- Purpose: hold the fixed end of a cable drag chain behind a linear axis, and guide the run that rolls out beside it.
- Datum: middle of the table's front edge, table top; x right, y back, z up, mm.
- Axis side wall at y 940, with M4 threads at (−342, 18) and (−122, 18) in x and z.
- Table top at z 0, ending at y 980, with one M4 thread at (−200, 974).
- Chain: 60 wide, 28 high, centred on y 988. The end link starts at x −190 and runs left. Its two M4 screws are at x −200, y 974 and 1,002.
- Cables enter the end link from the right.
- Load: chain and cables, under 20 N.
- Indoors, metal dust. 100 a year.

The chain is wider than the strip of table behind the axis: it reaches y 1,018 and the table ends at 980. So the part is a shallow channel that rests on the table and reaches 43 mm past its edge. It is laser-cut from 2 mm DC01 and bent twice, which is ample for 20 N.

The front flange is 25 mm high and is screwed to the axis wall at two points. The rear one is 16 mm high and stands 3 mm from the chain, to keep it from wandering off.

One chain screw passes through a plain hole into the table's thread. The other lies beyond the table's edge, where there is nothing to screw into, so the tray has a 5.4 mm hole for an M4 clinch nut there.

It is 280 mm long, from x −370 to −90. That supports the first 180 mm of chain and leaves 100 mm for the cables.

The model, in build123d:

```python
"""X tray. In the table's x and y, from the table's top."""

from math import atan2, tan
from build123d import *

RIGHT, BACK, UP = Vector(1, 0, 0), Vector(0, 1, 0), Vector(0, 0, 1)
FRONT = -BACK
DOWN = -UP
BOTH = (-1, 1)
CUT = Mode.SUBTRACT
CLEAR = {3: 3.4, 4: 4.5, 5: 5.5, 6: 6.6, 8: 9}
CLINCH_HOLE = {3: 4.2, 4: 5.4, 5: 6.4, 6: 8.7}
SKIN = 2
TRAVEL = {"X": 500, "Y": 400, "Z": 300}
OVERTRAVEL = 5
DRAWN_AT = {"X": 250, "Y": 200, "Z": 8}
MODULE_Y = 80
CARRIAGE_L = 146
BUFFER_L = 10
DRIVE_ROOM = 68
STOP_POST_L = 30
IDLE_ROOM = {a: OVERTRAVEL + BUFFER_L + (STOP_POST_L if a == "Z" else 0) for a in TRAVEL}
LENGTH = {a: IDLE_ROOM[a] + TRAVEL[a] + CARRIAGE_L + OVERTRAVEL + BUFFER_L + DRIVE_ROOM for a in TRAVEL}
FIRST = {a: IDLE_ROOM[a] + CARRIAGE_L / 2 for a in TRAVEL}
CARRIAGE_AT = {a: FIRST[a] + DRAWN_AT[a] for a in TRAVEL}
X_AXIS_Y = 860
STACK_X = CARRIAGE_AT["X"] - LENGTH["X"] / 2
CHAIN_END = 20
X_CHAIN_W = 60
X_CHAIN_Y = 988
X_CHAIN_ENDS = (-190, STACK_X - 196)
CHAIN_SCREW_INSET = 16
X_TRAY_X = (-370, -90)
X_TRAY_SCREWS = (30, 250)
TRAY_SCREW_Z = 18


def spot(at, way=UP):
    """The place at a point whose z points along way."""
    return Plane(at, z_dir=way).location


def rod(points, way, d, length, mode=Mode.ADD):
    """Cylinders that start at the points and run along way."""
    with Locations(*[spot(p, way) for p in points]):
        Cylinder(d / 2, length, align=(Align.CENTER, Align.CENTER, Align.MIN), mode=mode)


def drill(points, face, d, depth):
    """Holes into the face that looks along face."""
    rod(points, -face, d, depth, CUT)


def bent_line(points, radii, shift=0):
    """The edges of a line with rounded corners, moved to its left by shift."""
    points = [Vector(p) for p in points]
    ways = [(b - a).normalized() for a, b in zip(points, points[1:])]
    lefts = [UP.cross(w) for w in ways]
    edges, start = [], points[0] + lefts[0] * shift
    for k, radius in enumerate(radii):
        turn = atan2(ways[k].cross(ways[k + 1]).Z, ways[k].dot(ways[k + 1]))
        setback = radius * tan(abs(turn) / 2)
        a, b = points[k + 1] - ways[k] * setback + lefts[k] * shift, points[k + 1] + ways[k + 1] * setback + lefts[k + 1] * shift
        edges += [Edge.make_line(start, a), Edge.make_tangent_arc(a, ways[k], b)]
        start = b
    return edges + [Edge.make_line(start, points[-1] + lefts[-1] * shift)]


def band(points, radii, t):
    """The section of bent sheet: one face follows the points and radii, the metal lies on their left."""
    near, far = bent_line(points, radii), bent_line(points, radii, t)
    ends = [Edge.make_line(near[0] @ 0, far[0] @ 0), Edge.make_line(near[-1] @ 1, far[-1] @ 1)]
    return Face(Wire(near + far + ends))


def form(plane, section, start, end, mode=Mode.ADD):
    """Extrudes a section on a plane from start to end along the plane's normal."""
    extrude(plane.offset(start) * section, end - start, dir=plane.z_dir, mode=mode)


def chain_screws(x, y, width, along):
    """The two screws of a chain's end link."""
    return [Vector(x, y) + UP.cross(along) * s * (width / 2 - CHAIN_SCREW_INSET) for s in BOTH]


X_CHAIN_SCREWS = [chain_screws(x - CHAIN_END / 2, X_CHAIN_Y, X_CHAIN_W, RIGHT) for x in X_CHAIN_ENDS]

wall, edge = X_AXIS_Y + MODULE_Y, X_CHAIN_Y + X_CHAIN_W / 2 + 5
with BuildPart() as tray:
    form(Plane.YZ, band([(wall, 25), (wall, 0), (edge, 0), (edge, 16)], [2 * SKIN] * 2, SKIN), *X_TRAY_X)
    drill([(x - LENGTH["X"] / 2, wall, TRAY_SCREW_Z) for x in X_TRAY_SCREWS], FRONT, CLEAR[4], SKIN)
    over_table, behind_table = X_CHAIN_SCREWS[0]
    drill([over_table], DOWN, CLEAR[4], SKIN)
    drill([behind_table], DOWN, CLINCH_HOLE[4], SKIN)

result = tray.part
```
